Under a toy quadcopter's frame, this piece closes the hub and holds a battery that a child pushes in from below. Datum: the joint with the frame is z 0, on the craft's axis, x along the battery, mm.
- Battery: 50 x 28 x 11, top at z -1.2, corner at (-x, -y) cut by 3. Barbs on both long sides, from x 1 to 4, reach y ±15; their flat undersides, at z -4.8, must be held.
- Fingers pinch the battery's sides at x -3.
- Frame: above the joint 55 round, with a 20 wide tongue to radius 38.5 at -135°; bosses 3.3 across at x ±7, y ±20 end at z -1.2 and take 1.4 screws.
- Contact header, 9 x 4, at (18.9, -8.6), hangs to z -0.8, its blades to z -4.4.
- Floor at z -13; it may touch in a hard landing.
- Air ducts begin 28.1 from the axis along x and y.
- 200,000 a year.

I make it as a shallow pan in the frame's outline, 6 mm deep, with a deeper box through it for the battery. It is injection moulded in ABS, with a 1 mm roof and battery walls 1.1 to 1.4 mm thick above the flare, except at the battery's ends within the pan's depth. There the plastic is solid out to the pan's edge: 2.3 mm thick at mid-width, and about 3.5 mm at the cut corner, beside the tongue. So thick a corner will sink and slow the moulding. Before the mould is made, it must be cored out from above, to leave walls of about 1.1 mm and a 1 mm floor.

The box guides the battery over its whole height. Play is 0.2 mm a side at the roof and about 0.4 mm at the rim, where a flare helps a child find the way in. One corner is cut like the battery's, so it can't go in reversed. The rim ends at z -12.5 and takes a hard landing before the battery does.

The barbs rest on sills at z -4.8, in notches that run up through the top of the long walls. Being open to the top, they need no slide in the mould. A 16 mm notch in each side lets the fingers in.

Each boss enters a cup, which locates the bay, and the screw heads sit sunk. The roof is cut away where the contact header hangs through.

CAD program (FreeCAD, mm):

```python
"""Battery bay."""

import math

import FreeCAD as App
import Part
from FreeCAD import Vector

DRAFT = 1
FINE_DRAFT = 0.6  # slender posts, ribs and bores
WALL = 1  # ABS mouldings
SIDE_WALL = 1.1  # their upright walls
PLAY = 0.2
SEAM_Z = 13  # frame on battery bay
HUB_D = 55
TONGUE_X, TONGUE_W, TONGUE_BLEND = 28.5, 20, 4  # follows the frame's tongue
TOWER_D = 6
TOWER_BORE = 4
CLEAR_D = 1.6
BOSS_D = 3.3
SPIGOT_H, CUP_LEAD_IN = 1.2, 0.5  # each boss enters a cup on its mate
WEB = 1  # under a screw's head
PACK_ANGLE = 135
PAN_H, PAN_EDGE_R = 6, 3
BOX_Z = 0.5  # the bay's rim: it guides the module over its whole height, and meets the ground before it
PACK_L, PACK_W, PACK_H, PACK_CORNER_R = 50, 28, 11, 1.5
PACK_KEY = 3  # one corner is cut off, so the module can't go in reversed
PACK_Z = SEAM_Z - WALL - PLAY - PACK_H  # it hangs on its barbs
BAY_SCREWS = (14, 40)  # along and across the module
ROOF_OPENING, ROOF_WINDOW = 26, 8
LATCH_TIP = 4
BARB_L = 3
BARB_Z = 7.4
GRIP_X = -3
FINGER_W = 15  # notch for the finger in each side of the bay
CHARGER_X = 18.9
CONTACT_Y = -8.6
CONTACT_L = 9
CONTACT_W = 4


def lean(height, angle=DRAFT):
    """How far a drafted wall moves over that height."""
    return height * math.tan(math.radians(angle))


def peg(d, height, angle=FINE_DRAFT):
    """A drafted round that is d across at its tip. Its root is on z = 0."""
    return Part.makeCone(d / 2 + lean(height, angle), d / 2, height)


def cup():
    """The seat of a boss's tip, down from z = 0."""
    r = (BOSS_D + PLAY) / 2
    lead_in = Part.makeCone(r, r + CUP_LEAD_IN, CUP_LEAD_IN, Vector(0, 0, -CUP_LEAD_IN))
    seat = Part.makeCylinder(r, SPIGOT_H - CUP_LEAD_IN, Vector(0, 0, -SPIGOT_H))
    return lead_in.fuse(seat)


def hub_outline(inset=0.0, z=0.0):
    """Plan of the hub and of the bay's pan, at their seam."""
    r = HUB_D / 2 - inset
    w = TONGUE_W / 2 - inset
    blend = TONGUE_BLEND + inset
    # centre of the blend between hub and tongue
    cy = w + blend
    cx = math.sqrt((r + blend) ** 2 - cy ** 2)
    ax, ay = cx * r / (r + blend), cy * r / (r + blend)
    middle = Vector(cx, cy, z) + (Vector(ax - cx, ay - cy, 0) + Vector(0, -blend, 0)).normalize() * blend
    mx, my = middle.x, middle.y
    curves = [
        Part.Arc(Vector(ax, ay, z), Vector(-r, 0, z), Vector(ax, -ay, z)),
        Part.Arc(Vector(ax, -ay, z), Vector(mx, -my, z), Vector(cx, -w, z)),
        Part.LineSegment(Vector(cx, -w, z), Vector(TONGUE_X, -w, z)),
        Part.Arc(Vector(TONGUE_X, -w, z), Vector(TONGUE_X + w, 0, z), Vector(TONGUE_X, w, z)),
        Part.LineSegment(Vector(TONGUE_X, w, z), Vector(cx, w, z)),
        Part.Arc(Vector(cx, w, z), Vector(mx, my, z), Vector(ax, ay, z)),
    ]
    return Part.Wire([c.toShape() for c in curves])


def pack_outline(grow=0.0, z=0.0):
    """Plan of the module, with its keyed corner."""
    x, y = PACK_L / 2 + grow, PACK_W / 2 + grow
    key = PACK_KEY + grow * (2 - math.sqrt(2))
    r = PACK_CORNER_R + grow
    corners = [
        Vector(-x + key, -y, z),
        Vector(x, -y, z),
        Vector(x, y, z),
        Vector(-x, y, z),
        Vector(-x, -y + key, z),
    ]
    arcs = []
    for i, p in enumerate(corners):
        u = (corners[i - 1] - p).normalize()
        v = (corners[(i + 1) % len(corners)] - p).normalize()
        half = u.getAngle(v) / 2
        t = r / math.tan(half)
        middle = p + (u + v).normalize() * (r / math.sin(half) - r)
        arcs.append(Part.Arc(p + u * t, middle, p + v * t))
    edges = []
    for i, arc in enumerate(arcs):
        edges.append(Part.LineSegment(arcs[i - 1].EndPoint, arc.StartPoint).toShape())
        edges.append(arc.toShape())
    return Part.Wire(edges)


def pan(inset=0.0):
    """The bay's pan, down from the seam, with a rounded lower edge."""
    height = PAN_H - inset
    body = Part.makeLoft([hub_outline(inset), hub_outline(inset + lean(height), -height)], True, True)
    rim_edges = [e for e in body.Edges if e.CenterOfMass.z < -height + 0.01]
    body = body.makeFillet(PAN_EDGE_R - inset, rim_edges)
    return body.rotated(Vector(0, 0, 0), Vector(0, 0, 1), -PACK_ANGLE)


def bay_pocket():
    """The module's place, open downward, with a flared mouth. In the bay's coordinates z = 0 is the seam, and x is the module's."""
    depth = SEAM_Z - WALL - BOX_Z
    mouth = PLAY + lean(depth, FINE_DRAFT)
    z = BOX_Z - SEAM_Z
    parts = []
    for grow, height, taper in ((mouth, depth, FINE_DRAFT), (mouth + CUP_LEAD_IN, 1.5, 30)):
        outlines = [pack_outline(grow, z), pack_outline(grow - lean(height, taper), z + height)]
        parts.append(Part.makeLoft(outlines, True, True))
    return parts[0].fuse(parts[1]).removeSplitter()


def bay_room():
    """What is hollow in the pan, on both sides of the module."""
    top = PACK_W / 2 + PLAY + SIDE_WALL
    bottom = top + lean(PAN_H, FINE_DRAFT)
    profile = Part.makePolygon([
        Vector(-HUB_D, -bottom, -PAN_H),
        Vector(-HUB_D, bottom, -PAN_H),
        Vector(-HUB_D, top, 0),
        Vector(-HUB_D, -top, 0),
        Vector(-HUB_D, -bottom, -PAN_H),
    ])
    return pan(WALL).cut(Part.Face(profile).extrude(Vector(2 * HUB_D, 0, 0)))


def bay_sills():
    """A notch in the top of each long wall: the module's barbs rest on its floor."""
    depth = SEAM_Z - PACK_Z - BARB_Z
    x = LATCH_TIP - BARB_L / 2
    sills = []
    for y in (PACK_W / 2 + WALL, -PACK_W / 2 - WALL):
        outlines = []
        for inset, z in ((0, 0), (lean(depth), -depth)):
            dx = BARB_L / 2 + 3 * PLAY - inset
            dy = WALL - inset
            outlines.append(Part.makePolygon([
                Vector(x - dx, y - dy, z),
                Vector(x + dx, y - dy, z),
                Vector(x + dx, y + dy, z),
                Vector(x - dx, y + dy, z),
                Vector(x - dx, y - dy, z),
            ]))
        sills.append(Part.makeLoft(outlines, True, True))
    return sills


def roof_window(x, y, length, width, corner):
    """A rounded opening through the roof, from its low corner."""
    block = Part.makeBox(length, width, WALL, Vector(x, y, -WALL))
    uprights = [e for e in block.Edges if abs(e.CenterOfMass.z + WALL / 2) < 0.01]
    return block.makeFillet(corner, uprights)


box_h = SEAM_Z - BOX_Z
rim = PLAY + SIDE_WALL + 2 * lean(box_h, FINE_DRAFT)
box = Part.makeLoft([pack_outline(rim), pack_outline(rim - lean(box_h, FINE_DRAFT), -box_h)], True, True)
notch_bottom = (FINGER_W + 1) / 2
notch_top = notch_bottom - lean(box_h - PAN_H, 90 - 85)
notch = Part.makePolygon([
    Vector(GRIP_X - notch_bottom, -PACK_W, -box_h),
    Vector(GRIP_X + notch_bottom, -PACK_W, -box_h),
    Vector(GRIP_X + notch_top, -PACK_W, -PAN_H),
    Vector(GRIP_X - notch_top, -PACK_W, -PAN_H),
    Vector(GRIP_X - notch_bottom, -PACK_W, -box_h),
])
box = box.cut(Part.Face(notch).extrude(Vector(0, 2 * PACK_W, 0)))

bay = pan().fuse(box).removeSplitter()
bay = bay.cut(bay_room())
bay = bay.cut(bay_pocket())
for sill in bay_sills():
    bay = bay.cut(sill)

# openings in the roof; the contact header hangs free in the side of the largest
opening_w = PACK_W + 2 * PLAY
openings = Part.makeBox(ROOF_OPENING, opening_w, WALL, Vector(-ROOF_OPENING / 2, -opening_w / 2, -WALL))
openings = openings.multiFuse([
    roof_window(-CHARGER_X - ROOF_WINDOW / 2, -(PACK_W - 6) / 2, ROOF_WINDOW, PACK_W - 6, 1.5),
    roof_window(CHARGER_X - ROOF_WINDOW / 2, 5 - PACK_W / 4, ROOF_WINDOW, PACK_W / 2, 1.5),
    roof_window(0, CONTACT_Y - (CONTACT_W + 2) / 2, CHARGER_X + CONTACT_L / 2 + 0.8, CONTACT_W + 2, 0.5),
]).removeSplitter()
bay = bay.cut(openings)

# sunk screw seats
seats = [Vector(x, y, 0) for x in (-BAY_SCREWS[0] / 2, BAY_SCREWS[0] / 2) for y in (-BAY_SCREWS[1] / 2, BAY_SCREWS[1] / 2)]
towers = [peg(TOWER_D, PAN_H - WALL).translated(p + Vector(0, 0, WALL - PAN_H)) for p in seats]
bay = bay.multiFuse(towers).removeSplitter()
for p in seats:
    bay = bay.cut(peg(TOWER_BORE, PAN_H - SPIGOT_H - WEB).translated(p + Vector(0, 0, -PAN_H)))
    bay = bay.cut(cup().translated(p))
    bay = bay.cut(Part.makeCylinder(CLEAR_D / 2, PAN_H, p + Vector(0, 0, -PAN_H)))

result = bay.removeSplitter()
Part.show(result)
```
